The visible half of a toy robot's right arm closes over a lamp, its wires and a translucent cannon. From the shoulder's axis at the seam, the forearm's axis runs 14 mm lower. The cannon's flange, 22.3 mm across with two flats 21.2 mm apart, the outer one tilted 15° up, is 1.3 mm thick and begins 35.2 mm forward, behind a body 21 mm across; it must neither turn nor pull out. The mating half brings a 2.2 mm tapping screw 25 mm forward on the forearm's axis, a 1.8 mm peg 6.8 mm behind and 2.5 mm above the shoulder's axis, and a 1.6 mm rib that enters this half by 2.5 mm along the neck. The 3 mm lamp lies 9.2 mm below the shoulder's axis, just behind the cannon. Children may push the cannon sideways with 20 N. The outside is on show, in white, with no visible screw. 200,000 a year.

Nothing may show outside, so every fastening faces the seam: a 4.4 mm boss with a pilot hole for the screw, and a 1.9 mm hole for the peg. The screw pulls from the hidden half. The show face lies 10.5 mm from the seam at the peg and 11.1 mm at the screw. The peg's hole is therefore 9 mm deep and the pilot hole 9.5 mm, which leaves 1.5 and 1.6 mm of plastic behind the face, about as much as the 1.5 mm wall. Holes of 6 and 8.2 mm would hold peg and screw as well, but leave 4.5 and 2.9 mm of solid plastic there, and so sink marks. The peg's hole narrows by 0.5° a side, so that it leaves its long core pin.

Half of a groove, 11.25 mm in radius with flats, surrounds the cannon's flange; a lip of 10.6 mm radius in front keeps it in. Closing the arm therefore fixes the cannon without glue. A wall behind it carries half of the lamp's hole.

White ABS is injection moulded, opening straight outward from the seam. Walls are 1.5 mm, which leaves the 9 mm neck a 6 mm hollow for the wires and the other half's rib. The walls thin to 0.8 mm round the cannon's groove, and to 0.9 mm at the foot of the step round the shoulder's sunk disc.

The shoulder bulges 11.1 mm outward, with a sunk disc 0.6 mm deep, and a groove rings the forearm as a cuff. Both are moulded, so they add no operation.

The part in FreeCAD (millimetres):

```python
"""Right outer arm."""

import math
import FreeCAD as App
import Part
from FreeCAD import Vector

DRAFT = 0.8
PILOT = 1.7
BOSS = 4.6
LED3 = 3.0
SHOULDER_R = 13.0
ARM_OUT = 11.5
FOREARM_Z = -14.0
FOREARM = [(10.0, 7.0), (16, 8.9), (23, 10.7), (30, 11.7), (37.2, 12.1)]  # along, radius
MUZZLE, CUFF = 38.0, 31.5
NECK = ((-6.0, -5.0), (-16.0, -13.0), 9.0)  # y and z of its ends, diameter
SHOULDER_DISC = (8.2, 0.6)  # radius and depth of the sunk disc
ARM_SCREW, ARM_WALL = 25.0, 1.5
ARM_LAMP, ARM_LAMP_Z, ARM_PEG = 33.4, FOREARM_Z + 4.8, (6.8, 2.5)
CANNON_R = 10.5
CANNON_KEY = 15.0
X, Y, Z = Vector(1, 0, 0), Vector(0, 1, 0), Vector(0, 0, 1)


def peg(start, end, d, draft=DRAFT):
    """A round boss or core pin, d across at its start; it narrows toward its end, or widens if the draft is negative."""
    way = Vector(*end) - Vector(*start)
    if not draft:
        return Part.makeCylinder(d / 2, way.Length, Vector(*start), way)
    return Part.makeCone(d / 2, d / 2 - way.Length * math.tan(math.radians(draft)), way.Length, Vector(*start), way)


def hole(start, end, d):
    return peg(start, end, d, 0)


def pilot(start, end):
    """The cored hole of a tapping screw."""
    return peg(start, end, PILOT + 0.08, 0.6)


def turned(placement, profile):
    """A solid of revolution about the placement's z axis, from (radius, height) points; a list among them is a smooth curve."""
    runs = [step if isinstance(step, list) else [step] for step in profile]
    runs = [[Vector(r, 0, h) for r, h in run] for run in runs]
    edges = []
    for run, following in zip(runs, runs[1:] + runs[:1]):
        if len(run) == 3:
            edges.append(Part.Arc(*run).toShape())
        elif len(run) > 3:
            curve = Part.BSplineCurve()
            curve.interpolate(run)
            edges.append(curve.toShape())
        edges.append(Part.LineSegment(run[-1], following[0]).toShape())
    body = Part.Face(Part.Wire(edges)).revolve(Vector(0, 0, 0), Z, 360)
    if body.Volume < 0:
        body.reverse()
    return body.transformed(placement.toMatrix())


def dome(radius, rise, base=0.0):
    """The arc of a spherical cap, from its rim to its crown."""
    sphere = (radius**2 + rise**2) / (2 * rise)
    return [(radius, base), (radius / 2, base + rise - sphere + math.sqrt(sphere**2 - radius**2 / 4)), (0, base + rise)]


def offset_points(points, inset):
    """The points of an open curve, moved to its right."""
    path = [Vector(u, v, 0) for u, v in points]
    before = [path[0] * 2 - path[1]] + path[:-1]
    after = path[1:] + [path[-1] * 2 - path[-2]]
    moved = []
    for a, b, c in zip(before, path, after):
        way = ((b - a).normalize() + (c - b).normalize()).normalize()
        p = b + way.cross(Z) * inset
        moved.append((p.x, p.y))
    return moved


FOREARM_AXIS = App.Placement(Vector(0, 0, FOREARM_Z), App.Rotation(Vector(0, 1, -1), 180))  # z runs along -y
SHOULDER_AXIS = App.Placement(Vector(0, 0, 0), App.Rotation(Vector(1, 1, 1), 120))  # z runs along x


def arm_skin(inset):
    """The skin of the outer half; it runs on a little past the seam at x = 0."""
    side = offset_points([(radius, along) for along, radius in FOREARM], -inset)
    elbow, r = FOREARM[0][0] + inset, SHOULDER_R - inset
    side[0], side[-1] = (side[0][0], elbow), (side[-1][0], MUZZLE - 0.8 - 0.6 * inset)
    (y0, z0), (y1, z1), neck = NECK
    face, rim, sunk = ARM_OUT - inset, SHOULDER_DISC[0] - 0.3 * inset, SHOULDER_DISC[1]
    past = 2.0
    forearm = turned(FOREARM_AXIS, [(0, elbow - 1.3), (1.2, elbow - 1.3), (side[0][0] - 1, elbow - 0.8), side,
                                    (side[-1][0] - 0.6, MUZZLE - 0.1 - inset), (1.2, MUZZLE + 1.2 - inset), (0, MUZZLE + 1.2 - inset)])
    shoulder = turned(SHOULDER_AXIS, [(0, -past), (r + 0.1 * past / 4.6, -past),
                                      [(r - 0.1, 4.6), (r - 1.6 + 0.2 * inset, face - 3 + 0.3 * inset), (rim, face - 0.4)],
                                      dome(rim - sunk, 0.4, face - 0.4 - sunk)])
    return hole((0, y0, z0), (0, y1, z1), neck - 2 * inset).fuse(shoulder).fuse(forearm)


def flats(half):
    return Part.makeBox(2 * half, 30, 100, Vector(-half, -15, -50))


def muzzle_room():
    """The lip and the groove that hold the cannon's flange; two flats key it."""
    groove = [(CANNON_R - 1, MUZZLE - 3), (CANNON_R + 0.75, MUZZLE - 2.85), (CANNON_R + 0.75, MUZZLE - 1.45), (CANNON_R + 0.1, MUZZLE - 1.3), (CANNON_R + 0.1, MUZZLE + 3)]
    room = turned(FOREARM_AXIS, [(0, MUZZLE - 3.2), (1.2, MUZZLE - 3.2), *groove, (0, MUZZLE + 3)])
    key = FOREARM_AXIS * App.Placement(Vector(0, 0, 0), App.Rotation(Z, CANNON_KEY))
    return room.common(flats(CANNON_R + 0.15).transformed(key.toMatrix()))


def outer_half():
    fittings = [
        turned(FOREARM_AXIS, [(0, ARM_LAMP + 0.2), (1.2, ARM_LAMP + 0.2), (13, ARM_LAMP - 0.1), (13, MUZZLE), (0, MUZZLE)]),
        peg((-1, -ARM_SCREW, FOREARM_Z), (13, -ARM_SCREW, FOREARM_Z), BOSS - 0.2, -DRAFT),
        peg((-1, *ARM_PEG), (13, *ARM_PEG), 3.8, -DRAFT),
    ]
    cavity = arm_skin(ARM_WALL)
    for fitting in fittings:
        cavity = cavity.cut(fitting)

    shell = arm_skin(0).common(Part.makeBox(20, 60, 60, Vector(0, -45, -40)))
    shell = shell.cut(turned(FOREARM_AXIS, [(11.65, CUFF), (12.6, CUFF - 0.9), (12.6, CUFF + 0.9)]))
    shell = shell.cut(cavity)
    shell = shell.cut(muzzle_room())
    # The quarter turn keeps the cylinder's seam edge off the plane x = 0
    lamp = hole((0, -ARM_LAMP + 2, ARM_LAMP_Z), (0, -MUZZLE, ARM_LAMP_Z), LED3 + 0.1)
    shell = shell.cut(lamp.rotated(Vector(0, 0, ARM_LAMP_Z), Y, 90))
    # Both holes end about a wall's thickness behind the show face, which would sink over solid plastic
    shell = shell.cut(pilot((0, -ARM_SCREW, FOREARM_Z), (9.5, -ARM_SCREW, FOREARM_Z)))
    return shell.cut(peg((0, *ARM_PEG), (9, *ARM_PEG), 1.9, 0.5))


piece = outer_half()

result = piece.mirror(Vector(0, 0, 0), X)
Part.show(result)
```
